A bundle of motor and receiver leads, about 6 mm across, passes a 12 mm hole in the 4 mm deck of a small outdoor crawler, into the bay that holds its circuit board. Dust must be kept out and the leads kept off the hole's edge, but the plugs are already on the leads and need the whole hole to pass; the crawler works in dry weather only, and 30 seals a year are needed.

The seal can only go in after the plugs have passed, so it must open sideways. A foam disc with a slit from its middle to its rim goes round the leads and is then pushed into the hole, where it stays by its own squeeze.

It is cut to 14 mm for the 12 mm hole, with a 4.8 mm opening for the 6 mm bundle. The ring of foam is 4.6 mm wide when free and has 3 mm of room, so it is squeezed by about a third. That closes the slit and fills in round the leads. Its 4 mm thickness matches the deck.

Laser cutting makes disc, opening and slit from sheet in one pass, with no die to buy for 30 pieces. In dry weather, foam against dust is enough.

The model, in FreeCAD:

```python
"""Motor seal."""

import FreeCAD as App
import Part
from FreeCAD import Vector

DECK_T = 4
MOTOR_BUNDLE = 6
SEAL_D, SEAL_GRIP, SEAL_SLIT = 14, 1.2, 0.15  # free sizes; between hole and leads the foam is squeezed 25 to 40%
MOTOR_OPENING = MOTOR_BUNDLE - SEAL_GRIP


def cable_seal(width):
    """A foam disc, slit so that it goes round the leads after their plugs have passed the deck."""
    seal = Part.makeCylinder(SEAL_D / 2, DECK_T)
    opening = Part.makeCylinder(width / 2, DECK_T)
    slit = Part.makeBox(SEAL_SLIT, SEAL_D, DECK_T, Vector(-SEAL_SLIT / 2, 0, 0))
    return seal.cut(opening).cut(slit).removeSplitter()


result = cable_seal(MOTOR_OPENING)
Part.show(result)
```
